Four short gear spindles in a robot's wrist each need a bearing sleeve that goes into an aluminium housing as one unit with its spindle. One sleeve fits all four places. Datum: the point where the gears' axes cross; z runs along the spindle.

- Two ball bearings, 20 x 42 x 12 mm, the first starting at z = 42.
- A shaft seal, 37 mm outside and 7 wide, between them.
- Housing: 55 mm bore, outer face at z = 94, four M5 threads on a 66 mm circle.
- A belt pulley, 68 mm across, turns from z = 107; screw heads must clear it.
- Gear load 770 N across the spindle at z = 21.
- In one place the sleeve juts out of its housing from z = 80 inward. There a bearing with a 55 mm bore, at z = 53 to 66, puts 7 kN on it, and a lip seal runs beside that.
- Oil, up to 55 °C and warmer. 1,200 sleeves a year.

Warm aluminium would loosen its grip on the ball bearings. A steel sleeve keeps their fit, so the cartridge is C45, turned from bar.

Both bearing seats are 41.98 mm wide and 12 deep, one at each end of a 58 mm sleeve. That sets the bearings 46 mm apart, against 27 mm of gear overhang, and the nearer one carries about 1.2 kN. Between the seats the bore narrows to 37 mm. This gives both bearings a shoulder and takes the seal.

The outside is a plain 54.98 mm cylinder. It slides into the housing, and in the jutting place it serves directly as the seat of the large bearing and the track of the lip seal. There 7 kN, 20 mm from the support, bends it to only 11 MPa.

The flange is 76 mm across and 6 thick. With 5 mm screw heads it ends at z = 105, 2 mm short of the pulley.

The part in CadQuery (millimetres):

```python
"""Cartridge."""

import cadquery as cq

CLEAR = {5: 5.5}
BEARINGS = {"6004": (20, 27, 42, 12)}  # bore, race, outside, width
HOUSED = {name: d - 0.02 for name, (_, _, d, _) in BEARINGS.items()}  # their seats, bored to N7
CARTRIDGE_D, CARTRIDGE_FROM, CARTRIDGE_SEAT, CARTRIDGE_TO = 55, 42, 94, 100  # from the apex of its mitre gear
CARTRIDGE_R = HOUSED["6004"] / 2
CARTRIDGE_PROFILE = [
    (CARTRIDGE_R, CARTRIDGE_FROM),
    (CARTRIDGE_D / 2 - 0.01, CARTRIDGE_FROM),
    (CARTRIDGE_D / 2 - 0.01, CARTRIDGE_SEAT),
    (38, CARTRIDGE_SEAT),
    (38, CARTRIDGE_TO),
    (CARTRIDGE_R, CARTRIDGE_TO),
    (CARTRIDGE_R, CARTRIDGE_TO - 12),
    (18.5, CARTRIDGE_TO - 12),
    (18.5, CARTRIDGE_FROM + 12),
    (CARTRIDGE_R, CARTRIDGE_FROM + 12),
]

body = cq.Workplane("XZ").polyline(CARTRIDGE_PROFILE).close().revolve(360, (0, 0, 0), (0, 1, 0))

# a chamfer at each square outside corner
size = 0.5
body = body.edges(cq.selectors.RadiusNthSelector(-1)).chamfer(size)  # flange rim
body = body.edges(cq.selectors.RadiusNthSelector(0)).chamfer(size)  # shoulder between the bearings
body = body.faces("<Z").edges().chamfer(size)
body = body.faces(">Z").edges(cq.selectors.RadiusNthSelector(0)).chamfer(size)  # mouth of the upper seat

# flange screws
result = (
    body.copyWorkplane(cq.Workplane("XY", origin=(0, 0, CARTRIDGE_TO)))
    .polarArray(66 / 2, 45, 360, 4)
    .hole(CLEAR[5], CARTRIDGE_TO - CARTRIDGE_SEAT)
)
```
